In a welding robot's wrist, this part passes the drive from a long tubular shaft to the input hub of a reduction gear, at up to 1.3 N m and 6,000 rpm. Measured from the hub's end face, the hub is 39 mm across with a 21 mm bore and six M3 threads on a 32.5 mm circle; the shaft is 25 mm across and ends 1 mm off that face in two opposite tangs, each 7.94 mm wide, 6 mm long and 2 mm thick, while a second shaft of 15 mm turns inside it. A bearing far away locates the tube, so it must be free to tilt slightly and slide here; the space round the joint is dry and 74 mm across, and 400 are needed a year.

The joint must carry torque but leave the shaft free, so I use a slot and a short land instead of a clamp. The part is turned from C45 in two chuckings, then slotted and drilled on the mill. A 39 mm recess, 2 mm deep, centres it on the hub, and six 3.4 mm holes take the screws.

The slot is 8 mm wide and 6.5 mm deep, and its walls bear on the tangs over 5 mm. Each tang carries 1.3 / (2 × 0.0108) = 60 N on about 10 mm², or 6 MPa. Behind the slot, a 25.03 mm bore guides the tube over only about 5 mm; a longer land would fight the far bearing. The 19 mm bore in front clears the inner shaft by 2 mm all round. An outside diameter of 44 mm leaves 2.5 mm round the recess.

CAD program (CadQuery, mm):

```python
"""Shaft flange."""

import cadquery as cq

LEAD_IN = 0.5
SLIP = 0.03
CLEAR = {3: 3.4, 4: 4.5, 5: 5.5, 6: 6.6, 8: 9, 10: 11, 16: 18}
A4_IN_PCD = 32.5
A4_HUB = 39

TANG_W, TANG_L, SHAFT_FLANGE_T = 8, 6, 12
SHAFT_OD = 25
SHAFT_FLANGE_PROFILE = [
    (A4_HUB, -2),
    (44, -2),
    (44, SHAFT_FLANGE_T),
    (SHAFT_OD + SLIP, SHAFT_FLANGE_T),
    (SHAFT_OD + SLIP, TANG_L),
    (19, TANG_L),
    (19, 0),
    (A4_HUB, 0),
]

flange = (
    cq.Workplane("XZ")
    .polyline([(d / 2, z) for d, z in SHAFT_FLANGE_PROFILE])
    .close()
    .revolve(360, (0, 0), (0, 1))
)

# lead-ins on the end faces and on both ends of the small bore
flange = flange.faces("<Z or >Z").edges().chamfer(LEAD_IN)
flange = flange.edges(cq.selectors.RadiusNthSelector(0)).chamfer(LEAD_IN)

# slot for the tangs
slot = (
    cq.Workplane("XY")
    .slot2D(SHAFT_OD - 1 + TANG_W, TANG_W, 90)
    .extrude(TANG_L + 0.5)
)
flange = flange.cut(slot)

# screw circle
screws = (
    cq.Workplane("XY")
    .polarArray(A4_IN_PCD / 2, 0, 360, 6)
    .circle(CLEAR[3] / 2)
    .extrude(SHAFT_FLANGE_T + 1)
)
flange = flange.cut(screws)

result = flange
```
